We need a removable lid over the battery and payload bay of a small unmanned aeroplane, flush with a flat roof 1.5 mm thick. The opening is 132.6 mm wide and 595 mm long. Wooden rails run along both sides, level with the roof's underside, with their inner faces 52 mm from the centreline. They hold M4 nuts 61 mm either side of it, at 45, 305 and 565 mm behind the opening's front edge. A separate hook, 20 mm wide, will be glued under the lid on the centreline, from 12.5 mm behind that edge; it reaches 6 mm forward under a fixed lip. The opening has no wall at its rear end, so the lid can slide aft to unhook. A bulkhead aerial with a 6 mm stem stands 40 mm to port, 487 mm back. Allow for 750 Pa of suction in flight, summer sun, and removal at every battery change. Twenty are needed a year.

The roof is flat, so the lid can be a plain panel: 1.5 mm aluminium sheet (5754), laser-cut and painted. The thickness matches the roof and keeps the outside flush. ASA would withstand sunlight, but not the heat that comes with it, as shown below.

The panel is 132 x 594.4 mm, which leaves 0.3 mm of gap at the front and sides, and ends 0.3 mm short of the open rear. Its long edges rest on the rails over a 14 mm strip. Six 4.5 mm holes match the nuts. They lie 5 mm from the edge, so a 9 mm washer just stays on the panel.

Suction of 750 Pa over 0.078 m² lifts with 59 N, or about 10 N a screw on average, which is little. Stiffness is the weak point: between screws 260 mm apart the thin edge bows up. As a beam over three pairs of screws, with ASA at 2000 MPa, the panel would rise 0.099 N/mm x (260 mm)⁴ / (185 x 2000 MPa x 37.1 mm⁴) = 33 mm. Stretching would hold it to less, but it would still gape by millimetres. Heat would be the second miss: 40 °C of warming lengthens ASA by 2 mm over the 520 mm between the outer screws, while the wooden rails hardly grow and the holes give 0.5 mm, so the panel would buckle. The sheet is therefore aluminium. At 70,000 MPa it bows 0.9 mm by the same sum, and it grows 0.5 mm, which the holes just take. The panel weighs 0.32 kg, 0.19 kg more than in ASA. All of that lies ahead of the wing, centred 297 mm behind the opening's front edge, so the aircraft's designer is asked to allow for it in the balance. The bow is still to be tested in flight. The aerial gets a 6.2 mm hole. The corners have a 1 mm radius. The underside stays plain, so the hook can be glued straight on; its place is left unpainted and is roughened and degreased first, so that the glue holds on the aluminium.

The part in CadQuery (millimetres):

```python
"""Front hatch, of aluminium sheet. x runs to port from the centreline, y aft with the opening's front edge at y = 245, z up from the underside."""

import cadquery as cq

SHELL = 1.5
CLEAR = {3: 3.4, 4: 4.5, 5: 5.5, 6: 6.6, 8: 8.4}
SIDES = (1, -1)  # port, starboard
NOSE_SEAM = 245
POD_SEAM = 840
HATCH_HALF = 66
HATCH_SCREW_X = 61
HATCH_SCREW_Y = (290, 550, 810)
STUB_AT = (40, 732)
AERIAL_HOLE = 6.2

hatch = (
    cq.Workplane("XY")
    .center(0, (NOSE_SEAM + POD_SEAM) / 2)
    .rect(2 * HATCH_HALF, POD_SEAM - NOSE_SEAM - 0.6)
    .extrude(SHELL)
    .edges("|Z")
    .fillet(1)
)

screw_holes = (
    cq.Workplane("XY")
    .pushPoints([(s * HATCH_SCREW_X, y) for s in SIDES for y in HATCH_SCREW_Y])
    .circle(CLEAR[4] / 2)
    .extrude(SHELL)
)
aerial_hole = cq.Workplane("XY").center(*STUB_AT).circle(AERIAL_HOLE / 2).extrude(SHELL)

result = hatch.cut(screw_holes).cut(aerial_hole)
```
